Wound up by the belt, this spring turns a tensioner's arm back: 1.3 to 1.7 Nm after 37.4° of swing from rest, some torque left at rest, and 61.5° of swing in all. It surrounds the pivot in a room 11.8 mm high, between guides 27.6 mm across and a wall of 37.8 mm; the arm forms the floor, a fixed plate the roof, and the plate can be turned before it is fastened. Angles run counter-clockwise seen from the plate, with the arm at rest, and the arm swings that way: the lower end hooks on a flank of the arm 1.65 mm counter-clockwise of the 266° ray, which ends 22.2 mm out, the upper on a flank of the plate 1.65 mm clockwise of the 227° ray, which ends 28 mm out; 300,000 a year must last 60,000 km in dust at 120 °C.

Torque over a wide swing in a flat room suits a torsion spring bent from round wire. I choose oil-tempered SiCr steel of 1,950 MPa.

With 2.6 mm wire, 3.02 turns and a 33.9 mm mean diameter, the rate is 206,000 × 2.24 / 321 = 1,440 Nmm per radian, or 25 Nmm a degree. Turning the plate 28.5° at assembly gives 65.9 × 25 = 1.65 Nm at the set point. The coil also shifts sideways onto its guides, and I expect about 1.5 Nm to remain.

The program draws the free shape to coil, with the upper end on the 257.6° ray. The plate catches this end and winds it 28.5° clockwise, to the 229.1° ray, which closes the coil to 3.1 turns of 33 mm mean diameter with the arm at rest. Coiled to that fitted shape instead, the spring would give only 37.4 × 25 = 940 Nmm, or 0.94 Nm, at the set point.

Fully wound, 28.5 + 61.5 = 90° on from the drawn shape, the coil closes to 31.3 mm mean, which leaves 0.5 mm around the guides. It is then 4.27 × 2.6 = 11.1 mm high, so 0.7 mm of height is spare.

The winding is left-hand, so the belt closes it. Each end turns outward with an inside radius of one wire diameter. Stress at full swing is about 1,360 MPa by estimate, right at 70 % of the wire's strength, and needs a fatigue test.

CAD program (CadQuery, mm):

```python
"""Spring in its free shape, as coiled. The plate winds it up by 28.5 degrees, its upper tang then at 229.1."""

from math import cos, pi, radians, sin
import cadquery as cq

floor_z = 17.6
wire_d, upper_tang_a, upper_tang_r, lower_tang_a, lower_tang_r = 2.6, 257.6, 24.63, 264.8, 22.63
coil_r, coil_pitch, tang_bend = 16.93, 2.97, 3.9  # a tang's inside radius is one wire diameter
coil_a = 3 * 360 + lower_tang_a - upper_tang_a
coil_z = floor_z + wire_d / 2 + tang_bend * coil_pitch / (2 * pi * coil_r)


def polar(r, a):
    """The point r along the ray at a degrees."""
    return cq.Vector(r * cos(radians(a)), r * sin(radians(a)), 0)


def spring_path():
    """The middle of the wire: coil, and a tang bent outward at each end."""
    helix = cq.Wire.makeHelix(
        coil_pitch, coil_pitch * coil_a / 360, coil_r, center=cq.Vector(0, 0, coil_z), lefthand=True
    )
    coil = helix.rotate(cq.Vector(0, 0, 0), cq.Vector(0, 0, 1), lower_tang_a).Edges()[0]
    start, end = coil.positionAt(0), coil.positionAt(1)
    lower_out, upper_out = polar(1, lower_tang_a), polar(1, upper_tang_a)

    lower_knee = start + (lower_out - coil.tangentAt(0)) * tang_bend
    lower_tip = lower_knee + lower_out * (lower_tang_r - coil_r - tang_bend)
    upper_knee = end + (upper_out + coil.tangentAt(1)) * tang_bend
    upper_tip = upper_knee + upper_out * (upper_tang_r - coil_r - tang_bend)

    return cq.Wire.assembleEdges([
        cq.Edge.makeLine(lower_tip, lower_knee),
        cq.Edge.makeTangentArc(lower_knee, lower_out * -1, start),
        coil,
        cq.Edge.makeTangentArc(end, coil.tangentAt(1), upper_knee),
        cq.Edge.makeLine(upper_knee, upper_tip),
    ])


path = spring_path()
spring = (
    cq.Workplane(cq.Plane(path.positionAt(0), normal=path.tangentAt(0)))
    .circle(wire_d / 2)
    .sweep(cq.Workplane(obj=path), transition="transformed")
)

result = spring
```
